Needed: 400,000 corner ties a year for the base tray of a cardboard freezer box.

The tray's board walls meet in butt joints at 90° and stand on a floor panel. Heights are from the underside of the finished tray:
- floor panel from 0.1 to 1.3 mm;
- finished rim at 34.6 mm;
- the outer faces of both walls are flush with the floor's edges.

The tie holds two neighbouring walls together from outside and should also reach over their joint with the floor. A 0.1 mm paper wrap is then glued over it and folded at the bottom edge and the rim, so the tie must not get into those folds or show as a ridge. A full box weighs about 2 N and may be picked up by one wall. It works at -80 °C.

A tie that disappears under 0.1 mm paper has to be about as thin as the paper itself. I use 0.1 mm paper tape, 19 mm wide, cut to length and folded down the middle, so each side of the corner gets an equal leg of about 9.5 mm. The walls butt, so on one side the first 1.2 mm lies on the end of the other wall, and 8.3 mm is left to hold the wall that butts.

The length is 33.6 mm. It starts 0.4 mm above the tray's underside, clear of the bottom fold, and still laps 0.9 mm of the floor panel's edge. It ends 0.6 mm below the rim, clear of the fold there.

The leg with less hold has about 8.3 x 32.7 = 270 mm² of glued area on its wall. When a full box is picked up by one wall, its 2 N act half the 128 mm tray away, which gives 2 x 64 = 128 Nmm, or 64 Nmm for each of that wall's two ties. Even with no help from the floor joint and the wrap, that is 6 x 64 / (8.3 x 32.7²) = 0.04 MPa at the ends of the leg. The board's own plies part only at a few tenths of a MPa, so a wider tape is not needed. The fold is tight, 0.2 mm outside radius, to sit close on the square board corner.

The part in OpenSCAD (millimetres):

```openscad
// Base stay.

$fn = 96;

HEIGHT = 36;
BOARD = 1.2;  // white-lined chipboard
PAPER = 0.1;  // wraps and stay tape
EDGE_R = 0.3;  // outside of the wrap, tight on the board's edges
STAY_TAPE = 19;
MARGIN = 0.6;  // the tie ends this far short of the rim
HINGE = 0.1;  // woven tape
CEILING = PAPER + HINGE + BOARD;  // the lid's wrap, hinge tape and board, above the tray's rim
FOOT = EDGE_R + PAPER;  // where the tie begins, clear of the wrap's bottom fold
BASE_HEIGHT = HEIGHT - CEILING;  // the lid's board lies on the rim
eps = 0.01;

// Square from [low, low] to [high, high], its upper right corner rounded.
module rounded_corner(low, high, radius) {
    hull() {
        polygon([[low, low], [high, low], [low, high]]);
        translate([high - radius, high - radius]) circle(r = radius);
    }
}

// Section of a sheet folded around a corner at the origin, from the outside radius of its fold.
module folded(leg, radius = EDGE_R, thickness = PAPER) {
    difference() {
        rounded_corner(-leg, thickness, radius);
        rounded_corner(-leg - eps, 0, radius - thickness);
    }
}

height = BASE_HEIGHT;

module tape() {
    translate([0, 0, FOOT])
        linear_extrude(height = height - MARGIN - FOOT)
            folded(STAY_TAPE / 2, EDGE_R - PAPER);
}

tape();
```
